Wherever a capacitor contactor makes and breaks its circuit, two of these meet face to face.

- Current: 35 A, up to 50 A in overload, at 415 V. The pair must not weld shut, and must bear the arc at opening.
- One sits on a copper bridge 9 mm wide whose end is a half circle; the tip is centred on that half circle's centre. The other sits on flat brass at least as wide.
- With the contactor open, copper and brass stand 8 mm apart. The bridge's holder travels 7 mm, and a spring lets the bridge lag behind it.
- The open gap must be at least 5 mm, and at least 1 mm of travel must remain after touching, to press the contacts and allow for wear.
- The joint to the metal must conduct and stand red heat in assembly.
- 14,400 a year.

Plain silver would conduct best but welds under a capacitor's current. Silver tin oxide resists welding and arc wear, so I use it only where the contacts meet, brazed to the cheaper metals.

It can't be formed easily once made, and 14,400 a year suit a simple die, so it is pressed from powder and sintered as a plain block.

Of silver tin oxide right through, the block would miss the need for a sound joint: braze wets the oxide poorly, and the tip could run hot or come off. So the rear 0.2 mm of its 1.25 mm is fine silver, pressed and sintered together with the rest. That leaves 1.05 mm of silver tin oxide, more than the 0.75 mm that each tip can lose before the 1.5 mm of travel after touching is used up.

The thickness follows from the travel. Two tips of 1.25 mm leave 8 − 2.5 = 5.5 mm of gap, and 7 − 5.5 = 1.5 mm of travel after touching.

The face is 6 mm square. Its corners lie 4.24 mm from its centre, just inside the bridge's 4.5 mm end radius, so the whole back is brazed and nothing overhangs. Chamfers of 0.3 mm round the contact face take off the sharp edges, where an arc would settle first. They also tell this face from the silver back at brazing.

The part in build123d (millimetres):

```python
"""Contact tip."""

from build123d import *

TIP_W = 6
TIP_T = 1.25  # the rear 0.2, from z = 0, is fine silver for the braze; the rest is silver tin oxide


def block(xs, ys, zs, mode=Mode.ADD, at=((0, 0),)):
    """A box between two x, two y and two z, at each place."""
    with Locations(*[(x + min(xs), y + min(ys), min(zs)) for x, y in at]):
        Box(abs(xs[1] - xs[0]), abs(ys[1] - ys[0]), abs(zs[1] - zs[0]), align=Align.MIN, mode=mode)


def about(size, middle=0):
    return middle - size / 2, middle + size / 2


with BuildPart() as p:
    block(about(TIP_W), about(TIP_W), (0, TIP_T))
    chamfer(p.edges().group_by(Axis.Z)[-1], 0.3)

result = p.part
```
